A driverless truck charges itself by driving its nose against a charger. This part carries the two live copper bars on the truck's steel front wall and insulates them, at 48 V and 40 A.

- Datum: the wall's front face, on the centre line, midway between the bars.
- Each bar is 116 x 20 x 10 mm with 4 mm corner radii. They lie level, 14 mm above and below the datum, with their faces 14 mm ahead of the wall.
- Two M6 screws from behind hold each bar, 80 mm apart. They pass through brass sleeves 11.9 mm in diameter, each 4 mm long under an 18 mm flange that bears on this part's back.
- The wall is open behind the bars, 160 x 56 mm, and has 6.6 mm holes at ±90 mm, 2 mm up, reached from behind.
- A magnetic switch in the wall, 97 mm to the left and 24 mm up, must see the charger's magnet; its range is 20 mm.
- Free height: 35 mm below the datum to 40 mm above.
- The charger presses on the bars.
- Yearly need: 300.

Acetal insulates, machines cleanly and takes a thread. At 300 a year a moulding tool isn't worth it: the 220 x 70 mm blank is routed from 12 mm sheet, and the rest is milled and drilled.

Each bar lies in a pocket 8 mm deep with 0.2 mm of play, so the pocket and not the screws stops it from shifting. The 4 mm floor behind it spans the wall's opening, takes the charger's push and sets the bar's face 14 mm ahead of the wall, 2 mm proud of the plastic. Between the pockets 7.6 mm of acetal remain.

The 12 mm holes let the brass sleeves through to the copper. Screw force and current then pass the plastic by, and it cannot creep and loosen the joint. Two M6 threads at ±90 mm hold the block from behind. It is wide enough to cover the switch, which sees the magnet through 12 mm of plastic with no metal in front.

The model, in FreeCAD:

```python
"""Contact block. The brief's datum lies at x = 428, y = 0, z = 90; x runs ahead, y to the left, z up."""

import FreeCAD as App
import Part
from FreeCAD import Vector

SIDES = (-1, 1)
AHEAD = Vector(1, 0, 0)
THIN = 4
FRONT_WALL_X = 424
BLOCK_W = 220
BLOCK_T = 12
BLOCK_Z = (57, 127)
CONTACT_L = 116
CONTACT_W = 20
CONTACT_Z = (76, 104)
CONTACT_BED, CONTACT_R, CONTACT_PLAY = 4, 4, 0.2  # the bars lie in pockets on so much plastic; the radius of their corners; their play on each side
CONTACT_HOLES = 80
BLOCK_HOLES = 180
CONTACT_SLEEVE = 12

BLOCK_SEATS = [Vector(FRONT_WALL_X, side * BLOCK_HOLES / 2, sum(BLOCK_Z) / 2) for side in SIDES]
CONTACT_SEATS = [Vector(FRONT_WALL_X + THIN, side * CONTACT_HOLES / 2, z) for z in CONTACT_Z for side in SIDES]


def drilled(body, places, d, depth):
    return body.cut([Part.makeCylinder(d / 2, depth, place, AHEAD) for place in places])


def prism(width, bottom, top, radius, start, end):
    """A block from x = start to x = end, centred on y = 0, whose four edges along x are rounded."""
    box = Part.makeBox(end - start, width, top - bottom, Vector(start, -width / 2, bottom))
    middle = (start + end) / 2
    edges = [e for e in box.Edges if abs(e.CenterOfMass.x - middle) < 1e-4]
    return box.makeFillet(radius, edges)


def contact_pocket(z, play, start, end):
    """The pocket of a bar whose middle lies at height z."""
    half = CONTACT_W / 2 + play
    return prism(CONTACT_L + 2 * play, z - half, z + half, CONTACT_R + play, start, end)


face = FRONT_WALL_X + THIN
insulator = prism(BLOCK_W, BLOCK_Z[0], BLOCK_Z[1], 4, face, face + BLOCK_T)
for z in CONTACT_Z:
    insulator = insulator.cut(contact_pocket(z, CONTACT_PLAY, face + CONTACT_BED, face + BLOCK_T))
insulator = drilled(insulator, CONTACT_SEATS, CONTACT_SLEEVE, CONTACT_BED)
insulator = drilled(insulator, BLOCK_SEATS, 6, THIN + BLOCK_T)

result = insulator.removeSplitter()
Part.show(result)
```
